One piece, two uses. It is the leg of a six-legged toy, and six of them round a core make a drill. Six a kit, 1.8 million a year, pushed on and pulled off by hand.

Datum: the leg's top, y up, z out from its inner side.

As a leg, it goes on a 2.4 mm peg at y −4.6 that runs from z 2 to 6.6. Two cheeks, 3.3 mm apart and 5.6 mm round, centred at y 3.4, z 3.2, must stop it twisting. The foot is at y −31 and carries up to 0.4 N.

As a blade, it lies along the drill's axis with its outer side inward, at 60° to its neighbours. The core's fins reach a radius of 3.8 mm. On each, a tab 7 mm long, from y −7.8, where it is 1.35 mm thick, to y −14.8, where it is 1.18 mm, rises to 6.2 mm. The drill must stay within 16.4 mm radius there.

The drill fixes the cross-section. Six pieces share a circle, so each must fit a 60° wedge. With the spine on the fins at 3.8 mm radius, the wedge is 2.2 mm wide to each side, and the spine takes 1.9. Further out the flanks open with the wedge, to 11.8 mm across the open side. A depth of 11 mm puts that side 14.8 mm from the axis and its corners at √(14.8² + 5.9²) = 15.9 mm radius, inside the 16.4 allowed.

The result is a hollow, faceted channel with flanks about 1.1 mm thick, moulded in ABS and open on the leg's inner side. The spine is 1.7 to 2.4 mm thick, and the knuckle and the block round the socket are solid, some 3 mm thick. They cool last and can sink, so the gate belongs at that end. The gate feeds the foot only through the thinner spine, so a foot that is solid from y −25 down, and up to 3.5 mm thick, can sink as well. The hollow therefore runs on to y −28, inside walls of 1.1 mm. That leaves a solid tip about 2.4 mm thick, which can still sink, but less.

A slot in the spine takes the tab. It narrows as the tab does, from 1.3 to 1.13 mm, and so is 0.05 mm tighter all along. That 0.05 mm of grip is within moulding scatter and will want trimming in the tool.

The slot is 7.2 mm long, 0.1 mm more than the tab at each end. At 7 mm, exactly like the tab, scatter could jam the ends of a joint that is pushed together by hand.

For the leg, a boss inside the channel holds the peg in a socket 5.8 mm deep, with three small ribs that bite, so a child can push it home. The knuckle above the top is 3.2 mm wide and fits between the cheeks with 0.1 mm of play.

CAD program (CadQuery, mm):

```python
"""Beetle leg."""

import math
import cadquery as cq


def polar(length, angle, start=(0, 0)):
    return start[0] + length * math.cos(math.radians(angle)), start[1] + length * math.sin(math.radians(angle))


def bearing(a, b):
    return math.degrees(math.atan2(b[1] - a[1], b[0] - a[0]))


def both_sides(points):
    """An outline from its right half, which runs upward."""
    return points + [(-x, *rest) for x, *rest in points[::-1] if x]


WALL = 1.2
SEAT_DRAFT = 0.7
SLIP = 0.06  # sliding seats, on the diameter
CRUSH_RIB_D = 0.5
CRUSH_RIB_BITE = 0.04
SOCKET_RIB_L = 5
SOCKET_RIB_ANGLES = (30, 150, 270)
LEAD_IN = 0.3
BLADE_L, BLADE_DEPTH, BLADE_WALL = 31, 11, 1.1
BLADE_SECTIONS = [  # y, half widths at z -1 and at the shoulder, the shoulder's z, the spine's half width
    (0.5, 5.6, 4.5, 6.4, 1.9), (-5, 6.1, 4.6, 6.5, 1.9), (-14, 5.6, 4, 7.5, 1.7), (-23, 4.3, 3.2, 8.5, 1.5), (-28.6, 2.9, 2.3, 9.1, 1.2), (-31.3, 1.3, 1, 9.4, 0.6)]
BLADE_RIM = [(-BLADE_L, 8.2), (-28.4, 7.6, 1), (-26, 6.3, 1), (-21.4, 5.7, 1), (-19.2, 4.3, 1), (-15, 3.9, 1.6), (-7, 0, 1.6)]  # y and z
BLADE_BACK = [(0, 0), (-0.1, 6, 0.6), (-3, BLADE_DEPTH + 0.1), (-26.6, BLADE_DEPTH + 0.1), (-26.7, 10.5), (0.1 - BLADE_L, 10.1, 1.4)]
BLADE_ROOM = [(-1.1, -1), (-1.25, 5.8), (-6.7, 5.8), (-6.9, 8.6), (-27.9, 9.3), (-28.2, -1)]  # it runs on into the foot, which would sink if it were solid
BLADE_SLOT_Y, BLADE_SLOT_L, BLADE_SLOT_W = -11.3, 7, 1.3  # the length is the tab's
BLADE_SLOT_PLAY = 0.1  # at each end of the tab
BLADE_SOCKET_Y, BLADE_SOCKET_Z, BLADE_BOSS_W, BLADE_PEG_D, BLADE_PEG_L = -4.6, 2, 4.4, 2.4, 4.6
KNUCKLE_Y = 3.4
KNUCKLE_Z = 3.2
KNUCKLE_D = 5.6
KNUCKLE_W = 3.2


def loop(points, rounds):
    """A closed wire through points in space, each corner rounded over its length."""
    points, count, sides = [cq.Vector(*p) for p in points], len(points), []
    for k in range(count):
        way, first, last = points[(k + 1) % count] - points[k], rounds[k], rounds[(k + 1) % count]
        share = 1 / max(way.Length, (first + last) / 0.95)
        sides.append((points[k] + way * (first * share), points[k] + way * (1 - last * share)))
    edges = []
    for k in range(count):
        if rounds[k]:
            edges.append(cq.Edge.makeBezier([sides[k - 1][1], points[k], sides[k][0]]))
        edges.append(cq.Edge.makeLine(*sides[k]))
    return cq.Wire.assembleEdges(edges)


def inset(points, distance):
    """A polygon's points moved inward, so that each side moves by the distance."""
    area = sum(a[0] * b[1] - a[1] * b[0] for a, b in zip(points, points[1:] + points[:1]))
    moved = []
    for before, at, after in zip(points[-1:] + points[:-1], points, points[1:] + points[:1]):
        turn = (bearing(at, after) - bearing(before, at) + 180) % 360 - 180
        moved.append(polar(math.copysign(1, area) * distance / math.cos(math.radians(turn / 2)), bearing(before, at) + turn / 2 + 90, at))
    return moved


def slab(points, z0, z1, draft):
    """An outline drawn from z0 to z1, narrowing by the draft."""
    narrow = inset(points, abs(z1 - z0) * math.tan(math.radians(draft)))
    return (
        cq.Workplane("XY", origin=(0, 0, z0))
        .polyline(points).close()
        .workplane(offset=z1 - z0)
        .polyline(narrow).close()
        .loft(ruled=True)
    )


def pillar(at, d, z0, z1, draft):
    """A round feature of diameter d at z0, narrowing toward z1 by the draft."""
    base, way, height = cq.Vector(*at, z0), cq.Vector(0, 0, math.copysign(1, z1 - z0)), abs(z1 - z0)
    if not draft:
        return cq.Workplane(obj=cq.Solid.makeCylinder(d / 2, height, base, way))
    return cq.Workplane(obj=cq.Solid.makeCone(d / 2, d / 2 - height * math.tan(math.radians(draft)), height, base, way))


def across(points, half):
    """An outline (y, z) or (y, z, length of the rounding) carried to both sides of the YZ plane."""
    wire = loop([(-half, p[0], p[1]) for p in points], [p[2] if len(p) > 2 else 0 for p in points])
    return cq.Workplane(obj=cq.Solid.extrudeLinear(wire, [], cq.Vector(2 * half, 0, 0)))


def pin(at, d, root, tip):
    """A straight pin with a lead-in at its tip."""
    neck = tip - math.copysign(LEAD_IN, tip - root)
    return pillar(at, d, root, neck, 0).union(pillar(at, d, neck, tip, 30))


def socket(at, d, mouth, end, play=SLIP):
    """A drafted hole with a lead-in for a round pin of diameter d. Three straight ribs stand on its floor and bite on the pin."""
    hole = pillar(at, d + play, end, mouth, -SEAT_DRAFT).union(pillar(at, d + play + LEAD_IN, mouth, mouth + math.copysign(LEAD_IN, end - mouth), 45))
    tip = end + math.copysign(min(SOCKET_RIB_L, abs(end - mouth) - LEAD_IN), mouth - end)
    for angle in SOCKET_RIB_ANGLES:
        hole = hole.cut(pin(polar((d + CRUSH_RIB_D) / 2 - CRUSH_RIB_BITE, angle, at), CRUSH_RIB_D, end, tip))
    return hole


def tapered(d, length):
    """The radius of a pin or bore of diameter d, this far along its draft."""
    return d / 2 - length * math.tan(math.radians(SEAT_DRAFT))


def blade_form(wall=0):
    """A beetle leg's two flanks, two bevels and spine, or with a wall the room between them."""
    sections = []
    for y, rim, shoulder, level, spine in BLADE_SECTIONS[: -1 if wall else None]:
        half = [(rim - wall, -1, 0), (shoulder - wall, level - wall / 3, 0.5), (spine - wall / 3, BLADE_DEPTH - wall, 0.3)]
        sections.append(loop([(x, y, z) for x, z, _ in both_sides(half)], [size for _, _, size in both_sides(half)]))
    return cq.Workplane(obj=cq.Solid.makeLoft(sections))


def blade_slot():
    """The slot in a leg's spine, which narrows toward its tip like the drill's tabs."""
    reach = BLADE_SLOT_L / 2 + BLADE_SLOT_PLAY
    return both_sides([(tapered(BLADE_SLOT_W, BLADE_SLOT_L + BLADE_SLOT_PLAY), BLADE_SLOT_Y - reach), (tapered(BLADE_SLOT_W, -BLADE_SLOT_PLAY), BLADE_SLOT_Y + reach)])


def make_beetle_leg():
    """A hollow, faceted leg. Its knuckle lies between the cheeks of a bracket, whose peg holds it; the slot in its spine takes a tab of the drill."""
    r, top = KNUCKLE_D / 2, KNUCKLE_Y + KNUCKLE_D / 2
    knuckle = [(-0.6, 0), (top, 0), (top - 0.1, KNUCKLE_Z + r, r), (0.8, KNUCKLE_Z + r, 2.2), (0.6, KNUCKLE_Z + 1.4), (-0.6, KNUCKLE_Z + 1.4)]
    cheeks = both_sides([(KNUCKLE_W / 2, -2 * top), (KNUCKLE_W / 2, 2 * top)])
    boss = both_sides([(BLADE_BOSS_W / 2, BLADE_SOCKET_Y - BLADE_BOSS_W / 2 - 0.1), (BLADE_BOSS_W / 2, 0.1)])
    room = (
        blade_form(BLADE_WALL)
        .intersect(across(BLADE_ROOM, BLADE_DEPTH))
        .cut(slab(boss, BLADE_DEPTH, BLADE_SOCKET_Z, SEAT_DRAFT))
    )
    return (
        blade_form()
        .intersect(across(BLADE_RIM + BLADE_BACK, BLADE_DEPTH))
        .cut(room)
        .union(across(knuckle, KNUCKLE_W / 2).intersect(slab(cheeks, 0, BLADE_DEPTH, SEAT_DRAFT)))
        .cut(socket((0, BLADE_SOCKET_Y), BLADE_PEG_D, BLADE_SOCKET_Z, BLADE_SOCKET_Z + BLADE_PEG_L + WALL))
        .cut(cq.Workplane("XY", origin=(0, 0, BLADE_DEPTH - 3)).polyline(blade_slot()).close().extrude(3))
        .cut(slab(inset(blade_slot(), -LEAD_IN / 2), BLADE_DEPTH, BLADE_DEPTH - LEAD_IN, 30))
    )


result = make_beetle_leg()
```
